The bobbin carries the winding of a small solenoid and guides its moving iron. Measure from the coil axis and from the underside of the steel yoke, z 0, in mm.
- Winding: 2,120 turns of 0.11 copper wire.
- An armature of 5.0 and a core of 5.14 diameter lie in the bore. The core's O-ring, 3.6 x 1, seals there against 8 bar.
- The yoke's legs lie at z 0 to 1.5 and 21 to 22.5. The upper one is a fork with a 6.8 slot; the yoke's back starts at x 7.8.
- Two flat contacts, 1.4 x 0.6, lie 2.54 apart at z 2.6 to 3.2 and leave toward +x.
- An O-ring, 8 x 1.5, seals round the end above the yoke, up to z 26.5.
- Winding, yoke and the contacts' inner ends are later enclosed in hot plastic, 13.8 wide, up to z 23.5. The end above that stays bare for its O-ring.
- 160,000 a year.

Wire, contacts and two seals all locate on this piece, and it must survive soldering and overmoulding. Glass-filled PBT, injection moulded, does that.

The bore is 5.2 mm, which squeezes the core's ring to 0.8 mm, or 20%. A wall of 0.8 mm makes the winding tube 6.8 mm across. The neck that the yoke's fork slides over is 6.7 mm across and runs from z 20.8 to 22.5. With the tube's diameter and a start at z 21 it would give the fork no play: it would be 6.8 mm across in a 6.8 mm slot, and 1.5 mm long for a leg 1.5 mm thick, so a slightly thick leg or narrow slot would jam. The slimmer, longer neck gives 0.1 mm of play across and 0.2 mm along the axis, and leaves its own wall 0.75 mm and the upper flange 0.8 mm thick. Flanges of 11.2 mm and a length of 16 mm give 35.2 mm² of winding room. The copper takes 2,120 x 0.0095 = 20.1 mm², a fill of 57%.

The lower flange is 2.5 mm thick and has a lug with a slot for each contact. A wall of 0.8 mm parts the contacts from the winding, with notches where the wire's ends pass down to be soldered.

Above the yoke a plain 8.3 mm spigot stretches the outer O-ring slightly, so it stays put. Cones at the spigot's end ease both rings into place.

CAD program (OpenSCAD, mm):

```openscad
// Bobbin.

$fn = 96;

lead_in = 0.25;  // radial depth of the cones at the spigot's end, in the bore and outside
lead_angle = 30;
lead_l = lead_in / tan(lead_angle);
yoke_t = 1.5;
yoke_back = 7.8;
yoke_bend = 1;
yoke_window = 5.4;
coil_z = 4;
coil_l = 16;
coil_d = 11.2;
tube_d = 6.8;
neck_d = 6.7;  // 0.1 of play in the slot of the yoke's fork
guide_d = 5.2;
yoke_l = coil_z + coil_l + 1 + yoke_t;
neck_z = yoke_l - yoke_t - 0.2;  // the neck is longer than the fork is thick, for play along the axis
bobbin_top = yoke_l + 4;
spigot_d = 8.3;
contact = 0.6;
contact_root = 1.4;
contact_pitch = 2.54;
contact_from = 3.8;
contact_z = coil_z - 0.8 - contact;  // a wall parts the contacts from the winding, whose leads pass it in notches
lead_d = 0.4;
lead_x = 5;
eps = 0.01;

bore = guide_d / 2;
tube = tube_d / 2;
neck = neck_d / 2;
flange = coil_d / 2;
head = spigot_d / 2;

module spool() {
    rotate_extrude()
        polygon([
            [bore, yoke_t],
            [flange, yoke_t],
            [flange, coil_z],
            [tube, coil_z],
            [tube, coil_z + coil_l],
            [flange, coil_z + coil_l],
            [flange, neck_z],
            [neck, neck_z],
            [neck, yoke_l],
            [head, yoke_l],
            [head, bobbin_top - lead_l],
            [head - lead_in, bobbin_top],
            [bore + lead_in, bobbin_top],
            [bore, bobbin_top - lead_l]
        ]);
}

// lug with a slot for each contact
module lug() {
    translate([tube, -yoke_window / 2, yoke_t])
        cube([yoke_back - yoke_bend - tube, yoke_window, coil_z - yoke_t]);
}

module contact_slot() {
    translate([contact_from, -contact_root / 2, 0])
        cube([yoke_back, contact_root, contact]);
    // notch for the lead
    translate([lead_x - lead_d / 2, -lead_d, 0])
        cube([yoke_back, 2 * lead_d, coil_z - contact_z + eps]);
}

module bobbin() {
    difference() {
        union() {
            spool();
            lug();
        }
        for (way = [-1, 1])
            translate([0, way * contact_pitch / 2, contact_z])
                contact_slot();
    }
}

bobbin();
```
